Each arm holds one motor of a quadcopter and is the part that crashes break. One spare should fit any corner.

Rear right corner, mm from the aircraft's centre, x aft, y sideways:

- Motor axis at (66.1, 91.0): M3 on a 16 or 19 circle, with a 7.5 hole for the shaft clip. Thrust 15 N.
- The root is clamped between two flat plates. Their edges cross the arm 80 to 82.5 from the motor, square to a line at 56° to x.
- M3 clamp screws at (7.2, 19) and (24, 15). Front corners are mirrored in x, with the second screw at (26, 12.5).
- A fixed screw head, 5.7 across, at (15.25, 15.25). The arm must slide out past it.
- The front arm meets it at x = 0. A central stop has faces 4.1 from the centre.
- A soft guard must key into the tip.
- Motor leads lie on it: no conduction.
- 6,000 a year, cheap.

Cheap, flat and insulating points to routed phenolic laminate, 5 mm thick. Both faces are chamfered 0.4 mm, because the arm goes in either way up. Turning it over makes the opposite hand.

The beam is about 10.5 mm wide and flares into the clamp. Its worst section, 67 mm from the motor and 11 mm wide, sees 15 × 67 / (11 × 5² / 6) = 22 MPa. A hard crash will still break it.

The root is forked, with a 6.2 mm gap open inward, so the arm slides off past the fixed screw head. The long prong runs on to within 0.1 mm of the central stop, which lengthens the grip to about 25 mm. The clamp screw at (7.2, 19) has a round hole. The other has a short slot that reaches both the front and the rear position.

Four slots in the pad take either motor circle. A rounded diamond window in the tip receives the guard.

CAD program (build123d, mm):

```python
"""Arm. One shape for all four corners: two of the copies lie turned over.

The origin is on the motor axis, not at the aircraft's centre: u (the program's x) runs outward along the arm,
v (its y) across it toward the nose, and z = 0 is the underside, all as at the rear right corner.
"""

import math
from build123d import *

ARM_T = 5
M3_CLEAR = 3.2
WHEELBASE = 225
MOTOR_BEARING = 54  # of each motor, from the long axis
MOTOR = (WHEELBASE / 2 * math.cos(math.radians(MOTOR_BEARING)), WHEELBASE / 2 * math.sin(math.radians(MOTOR_BEARING)))
ARM_ANGLE = 56
STACK = 30.5  # flight stack, 30.5 x 30.5, M3
ARM_NUT = (7.2, 19)
CAGE_Y = 12.5
CAGE_LEG = (-26, CAGE_Y)
MID_POST = (24, 15)
PAD_EDGE = [(-14.6, 5.25, 4), (-11, 10.3, 3), (-5, 10.3, 3), (-2.5, 8.9, 3), (2.8, 8.9, 3), (6.8, 11, 2.5)]
PAD_TIP = (21, 0, 1)
BEAM_OUTER = [(-72, 4.5, 45)]
BEAM_INNER = [(-69, -6.1, 50)]
SEAM_GAP = 0.1
PRONG_ENDS = (4.2, 8.8)  # y of the root's two prongs; the long one is gripped over 25 mm and ends beside the central stop
ROOT_OUTER = [(10, 24.3, 18), (SEAM_GAP / 2, 24.3, 0.5), (SEAM_GAP / 2, 19, 1), (4.2, 14, 3), (SEAM_GAP / 2, PRONG_ENDS[0], 1)]
ROOT_INNER = [(30.3, PRONG_ENDS[1], 4), (29.2, 19.3, 15)]
ARM_CHAMFER = 0.4
FORK_W = 6.2  # the root is forked round a stack screw's head, so an arm comes out with the stack in place
MOTOR_CIRCLES = (16, 19)  # motor base, four M3 on 16 or 19
SHAFT_HOLE = 7.5
TIP_WINDOW = [(8.8, 0, 1.8), (12.7, 3.7, 1.8), (17.3, 0, 1.8)]


def outline(corners, radius=0):
    """A face through the corners, each rounded with its own radius or else the one given."""
    if sum(a[0] * b[1] - b[0] * a[1] for a, b in zip(corners, corners[1:] + corners[:1])) < 0:
        corners = corners[::-1]
    with BuildSketch() as sketch:
        Polygon(*[c[:2] for c in corners], align=None)
        for x, y, *own in corners:
            if r := own[0] if own else radius:
                fillet(sketch.vertices().sort_by_distance((x, y, 0))[0], r)
    return sketch.sketch


def flipped(corners):
    return [(x, -y, *rest) for x, y, *rest in corners]


def whole(half):
    return half + [c for c in flipped(half)[::-1] if c[1]]


def on_arm(x, y, *rest):
    """A place of the frame, in the u and v of the rear right arm."""
    place = (Vector(x, y) - Vector(MOTOR)).rotate(Axis.Z, -ARM_ANGLE)
    return (place.X, place.Y, *rest)


FORK = on_arm(STACK / 2, STACK / 2)


def motor_slots(width):
    near, far = (d / 2 for d in MOTOR_CIRCLES)
    with BuildSketch() as slots:
        with PolarLocations((near + far) / 2, 4, 45):
            SlotCenterToCenter(far - near, width)
    return slots.sketch


def fork_mouth(side, y, radius):
    """Where one side of the fork reaches the frame's y."""
    angle = math.radians(ARM_ANGLE)
    return on_arm(STACK / 2 - side * FORK_W / 2 / math.sin(angle) - (STACK / 2 - y) / math.tan(angle), y, radius)


u, v = FORK
half = FORK_W / 2
fork = [fork_mouth(1, PRONG_ENDS[0], 1), (u + half, v + half, half - 0.1), (u + half, v - half, half - 0.1), fork_mouth(-1, PRONG_ENDS[1], 2.8)]
edge = [*PAD_EDGE[::-1], *BEAM_OUTER, *[on_arm(*c) for c in ROOT_OUTER], *fork, *[on_arm(*c) for c in ROOT_INNER], *BEAM_INNER, *flipped(PAD_EDGE), PAD_TIP]
with BuildPart() as arm:
    extrude(outline(edge), ARM_T)
    chamfer(arm.edges().filter_by(Plane.XY), ARM_CHAMFER)
    with BuildSketch():
        add(outline(whole(TIP_WINDOW)))
        Circle(SHAFT_HOLE / 2)
        add(motor_slots(M3_CLEAR))
        with Locations(on_arm(*ARM_NUT)):
            Circle(M3_CLEAR / 2)
        # the second clamp screw stands at (26, 12.5) in front and at (24, 15) behind: one slot takes either
        post, leg = Vector(on_arm(*MID_POST)), Vector(on_arm(-CAGE_LEG[0], CAGE_LEG[1]))
        SlotCenterPoint((post + leg) / 2, leg, M3_CLEAR)
    extrude(amount=ARM_T, mode=Mode.SUBTRACT)

result = arm.part
```
